Please design the lower deck of a quadcopter, which also shares out its battery current. Datum is the aircraft's centre, y forward.

- Four arms, at 45° to the axes, stand on it. Each has two M2.5 screws, 56 mm out and 12 mm to either side. Its foot covers 52 to 60.5 mm out, 16.5 mm to either side.
- The same screws hold a leg below, which may take 30 N upward at 146 mm out.
- A camera bracket hangs from two M3 screws at x ±19.5, y 73. It may be knocked sideways with 50 N, 66 mm below the plate.
- A 20 × 1.5 mm strap at y 0 holds a battery 35 mm wide underneath. Its 7.5 × 13 mm plug comes up at x 46, y 8.
- A 32.5 × 52 mm flight controller sits on top at the centre.
- Two stacked 30 × 20 mm regulators sit on top at y -73, under a 3.6 mm cable tie.
- Current: 60 A in on 12 AWG, 15 A out to each arm on 16 AWG, and one 22 AWG pair behind a 3 A fuse.

We need 20,000 a year.

The plate must be stiff, insulating and able to carry 60 A, so one circuit board does all three. It is 1.6 mm FR4 with heavy copper on both faces, plus above and minus below, drilled and routed.

Copper that ran up to the steel screws would short the battery: the arm screws have only 0.1 mm of play in their 2.7 mm holes. So on both faces the copper keeps to the middle, within x ±39 and y ±42, with its corners cut off. It ends 9.3 mm short of the arm screws' centres and 31 mm short of the bracket screws'. Round each lead hole, the face of the other pole is bare in a 6 mm circle. The program draws the copper of each face as a flat outline beside the solid, for the board maker's artwork.

The outline is 180 × 116 mm. Its slanted edges lie 64 mm out, which leaves 6.6 mm of laminate beyond each arm screw's hole. Tabs run out to y ±90 for the camera bracket and the regulators.

Both tabs have the same pair of slots, 28 × 3.4 mm at x ±19.5. In front they take the M3 screws, at the rear the cable tie. Slots of 24 × 3.4 mm at y 0 pass the strap and keep it from creeping along the battery.

The battery plug rises through a 12 × 32 mm side window, which has a twin on the left. Lead holes are 3, 1.8 and 1 mm for the three wire sizes. The 22 AWG pair's plus hole has its own island of copper, joined to the rest only by a 3 A surface-mount fuse, size 1206, across a 1.5 mm gap on the upper face. Further windows lie at the tabs' roots and between each pair of arm screws.

The part in build123d (millimetres):

```python
"""Bottom plate."""

import math
from functools import cache
from build123d import *

UP = (Align.CENTER, Align.CENTER, Align.MIN)
ARM_ANGLES = (45, 135, 225, 315)  # front right, front left, rear left, rear right
PLATE_T = 1.6
POST_R, POST_S = 56, 12
POST_HOLES = [(POST_R, s * POST_S) for s in (1, -1)]
FRAME_HOLE_D = 2.7
BOTTOM_OUTLINE = [(23, 90), (27.5, 85.5), (27.5, 63), (58, 32.5)]
TAB_SLOT_X, TAB_SLOT_Y, TAB_SLOT = 19.5, 72, (28, 3.4)
END_WINDOW, END_WINDOW_Y = (30, 11), 49
SIDE_WINDOW, SIDE_WINDOW_X = (12, 32), 46
ESC_PADS = [(39, s * 6.5) for s in (1, -1)]  # plus, minus
BATTERY_PADS = [(27, -2), (27, -13)]
REGULATOR_PADS = [(-27, -8), (-32, -8)]  # the tails lie beside the battery, not over it
MAIN_HOLE_D, FEED_HOLE_D, THIN_HOLE_D = 3, 1.8, 1  # for 12, 16 and 22 AWG
STRAP_W = 20
COPPER_OUTLINE, COPPER_GAP = [(24, 42), (39, 27)], 1  # ends well inside all steel screws; the gap is to the strap's slots
BARE_D = 6  # round a lead hole, on the face of the other pole
FUSE_ISLAND, FUSE_ISLAND_AT, FUSE_GAP = (4, 7), (-27, -6.5), 1.5  # round the thin plus hole; a 1206 fuse bridges the gap on its +y side


def turned(points, angle):
    """Plan points turned about the aircraft's centre."""
    c, s = math.cos(math.radians(angle)), math.sin(math.radians(angle))
    return [(x * c - y * s, x * s + y * c) for x, y in points]


def on_arms(points):
    return [p for angle in ARM_ANGLES for p in turned(points, angle)]


@cache
def make_bottom_plate():
    right = BOTTOM_OUTLINE + [(x, -y) for x, y in reversed(BOTTOM_OUTLINE)]
    with BuildPart() as plate:
        with BuildSketch() as plan:
            Polygon(*[(-x, y) for x, y in right], *reversed(right), align=None)
            fillet([v for v in plan.vertices() if abs(v.Y) < 80], 8)
            with GridLocations(2 * TAB_SLOT_X, 2 * TAB_SLOT_Y, 2, 2):
                SlotOverall(*TAB_SLOT, rotation=90, mode=Mode.SUBTRACT)
            with GridLocations(2 * TAB_SLOT_X, 0, 2, 1):  # for the battery strap
                SlotOverall(STRAP_W + 4, TAB_SLOT[1], rotation=90, mode=Mode.SUBTRACT)
            with GridLocations(0, 2 * END_WINDOW_Y, 1, 2):
                RectangleRounded(*END_WINDOW, 2.5, mode=Mode.SUBTRACT)
            with GridLocations(2 * SIDE_WINDOW_X, 0, 2, 1):
                RectangleRounded(*SIDE_WINDOW, 2.5, mode=Mode.SUBTRACT)
            for angle in ARM_ANGLES:
                with Locations(*turned([(POST_R - 2, 0)], angle)):
                    RectangleRounded(12, 11, 2, rotation=angle, mode=Mode.SUBTRACT)
        extrude(amount=PLATE_T)
        for places, d in ((on_arms(POST_HOLES), FRAME_HOLE_D), (BATTERY_PADS, MAIN_HOLE_D), (on_arms(ESC_PADS), FEED_HOLE_D), (REGULATOR_PADS, THIN_HOLE_D)):
            with Locations(*places):
                Cylinder(d / 2, PLATE_T, align=UP, mode=Mode.SUBTRACT)
    return plate.part


def make_copper(pole):
    """The copper of one face, seen from above: pole 0 is plus, on the upper face, and pole 1 is minus, on the lower."""
    right = COPPER_OUTLINE + [(x, -y) for x, y in reversed(COPPER_OUTLINE)]
    other = 1 - pole
    with BuildSketch() as copper:
        Polygon(*[(-x, y) for x, y in right], *reversed(right), align=None)
        with GridLocations(2 * TAB_SLOT_X, 0, 2, 1):
            SlotOverall(STRAP_W + 4 + 2 * COPPER_GAP, TAB_SLOT[1] + 2 * COPPER_GAP, rotation=90, mode=Mode.SUBTRACT)
        with Locations(*on_arms([ESC_PADS[other]]), BATTERY_PADS[other], REGULATOR_PADS[other]):
            Circle(BARE_D / 2, mode=Mode.SUBTRACT)
        if pole == 0:
            with Locations(FUSE_ISLAND_AT):
                Rectangle(FUSE_ISLAND[0] + 2 * FUSE_GAP, FUSE_ISLAND[1] + 2 * FUSE_GAP, mode=Mode.SUBTRACT)
                Rectangle(*FUSE_ISLAND)
    return copper.sketch


upper_copper, lower_copper = make_copper(0), make_copper(1)  # for the artwork; the solid is the board with its copper
result = make_bottom_plate()
```
